Brake pads have to tilt a few degrees before they're locked, and this ring sits in that joint. On one side it meets a flat steel collar, 11.6 mm across, at the root of the pad's 6 mm threaded post. On the other it meets a domed washer of 11 mm ball radius, 12.8 mm across with an 8.6 mm hole, and must swivel on it.

A similar ring, 3 mm thick, sits at the far end of the stack. Mechanics change the two over for wide rims, and that has to shift the pad by 3 mm. The nut squeezes everything with about 5.8 kN. It's in plain view and gets rain and salt. We use 600,000 a year.

To shift the pad 3 mm when it changes places with a 3 mm ring, this one is 6 mm thick. It is cold formed from 5052-H32 aluminium, which needs no heat treatment, then tumbled and anodised against salt.

One end has a hollow seat of the same 11 mm radius as the dome, so the two meet over an area rather than a line. The seat is 11.5 mm across in a 12.5 mm ring, and the 0.5 mm land round it saves a sharp edge. The other end is flat for the collar, with a 0.4 mm rounded rim.

The hole is 6.3 mm, which keeps the ring centred on the post; the tilt happens at the dome, whose hole is wider.

The smallest contact is the seat, between 8.6 and 11.5 mm: 5,800 / 45.8 ≈ 127 MPa, below the alloy's yield of about 190 MPa.

The part in OpenSCAD (millimetres):

```openscad
// Thick spacer.

$fn = 96;

SPACER_D = 12.5;
SPACER_HOLE = 6.3;
THICK = 6;
BALL_R = 11;
EDGE_R = 0.4;

// How far the ball seat stands from its centre at diameter d.
function ball_rise(d) = sqrt(pow(BALL_R, 2) - pow(d, 2) / 4);

CUP_D = SPACER_D - 1;  // the seat ends in a land
height = THICK;

module ball_profile() {
    translate([0, -ball_rise(CUP_D)])
        circle(r = BALL_R, $fn = 360);
}

module wall_profile() {
    wall = (SPACER_D - SPACER_HOLE) / 2;

    hull() {
        translate([SPACER_HOLE / 2, 0]) {
            square([wall, height - EDGE_R]);
            square([wall - EDGE_R, height]);
        }
        translate([SPACER_D / 2 - EDGE_R, height - EDGE_R])
            circle(r = EDGE_R);
    }
}

module spacer() {
    rotate_extrude()
        difference() {
            wall_profile();
            ball_profile();
        }
}

spacer();
```
